This is the left wall of a free-standing indoor drinks cabinet. It turns inward at top and bottom to meet the roof and floor sheets edge to edge, 100 mm in from its outer face, with an outside corner radius of 100 mm to match the door. Measured from its lower front corner it is 1,815 mm high and 737 mm deep, and M5 hinge screws pass through it into a post behind, 20 mm from the front edge at heights of 220, 270, 880, 930, 1,540 and 1,590 mm; two 6 mm steel gussets, welded into its lower corner 31 and 667 mm behind the front edge, tie it to the base rails; the wall carries about 1,200 N of shelves and machines, the open door pulls at the top hinge with some 270 N, hands meet the front and rear edges, and 200 are needed a year.

In the flat wall the load hardly counts: 1,200 N over 737 × 1.5 mm of sheet is 1.1 MPa. Round the lower corner it does: with a lever of 100 mm the bare sheet would bend at up to 1,200 × 100 / (737 × 1.5² / 6) = 434 MPa, and DC01 yields at 280 MPa or less. So the two gussets must carry the load there, and they are welded in before anything is hung on the wall. Knocks and welding set the gauge, so I take 1.5 mm DC01 steel, powder coated after the cabinet is welded.

Wall and both corners are one laser-cut sheet, rolled to the 100 mm radius. Separate corner pieces would add two long seams exactly where the cabinet gets bumped. This way the only joints with roof and floor lie where the curve runs out into the flat, and there they can be ground flush. As the curve reaches the cut edges, the sheet's ends are pre-bent before it is rolled.

Six 5.5 mm holes let the M5 hinge screws through to the post, so the door's pull goes into the post's threads and not into thin sheet. The long edges at front and rear are broken by 0.3 mm, because hands meet them and because coating thins out on a sharp edge.

The part in CadQuery (millimetres):

```python
"""Left side. x = 0 is the cabinet's middle, y = 0 the front of the shut door, z = 0 half the wall's height; the wall's lower front corner is at x = -525, y = 63, z = -907.5."""

import math

import cadquery as cq

BOTH = (-1, 1)
CLEAR = {3: 3.4, 4: 4.5, 5: 5.5, 6: 6.6, 8: 9}  # ISO 273 clearance holes
SKIN = 1.5
SHEET = 2
EDGE_BREAK = 0.3  # on the casing's cut edges that a hand meets, before coating
WIDTH, DEPTH, SOLE, TOP, CORNER = 1050, 800, 85, 1900, 100
FLAT = WIDTH / 2 - CORNER
MIDDLE = (SOLE + TOP) / 2
DOOR_DEPTH = 60
DOOR_GAP = 3
FRONT = DOOR_DEPTH + DOOR_GAP
POST_D = 40
POST_Y = FRONT + POST_D / 2
HINGE_ZS = (330, 990, 1650)
HINGE_HOLES = 50
HINGE_SCREW_ZS = [z + s * HINGE_HOLES / 2 for z in HINGE_ZS for s in BOTH]

half = (TOP - SOLE) / 2
bend = half - CORNER  # height of the corners' centres
inner = CORNER - SKIN
outer_mid = CORNER * math.sqrt(0.5)
inner_mid = inner * math.sqrt(0.5)

# The cabinet's outline, one sheet thick, from x = -FLAT outward
blank = (
    cq.Workplane("XZ", origin=(0, FRONT, 0))
    .moveTo(-FLAT, half)
    .threePointArc((-FLAT - outer_mid, bend + outer_mid), (-WIDTH / 2, bend))
    .lineTo(-WIDTH / 2, -bend)
    .threePointArc((-FLAT - outer_mid, -bend - outer_mid), (-FLAT, -half))
    .lineTo(-FLAT, -half + SKIN)
    .threePointArc((-FLAT - inner_mid, -bend - inner_mid), (-FLAT - inner, -bend))
    .lineTo(-FLAT - inner, bend)
    .threePointArc((-FLAT - inner_mid, bend + inner_mid), (-FLAT, half - SKIN))
    .close()
    .extrude(-(DEPTH - FRONT))
)

hinge_holes = (
    cq.Workplane("YZ", origin=(-WIDTH / 2, 0, 0))
    .pushPoints([(POST_Y, z - MIDDLE) for z in HINGE_SCREW_ZS])
    .circle(CLEAR[5] / 2)
    .extrude(SKIN)
)

result = (
    blank.cut(hinge_holes)
    .faces("<Y or >Y")
    .edges()
    .filter(lambda edge: edge.Length() > SHEET)
    .chamfer(EDGE_BREAK)
)
```
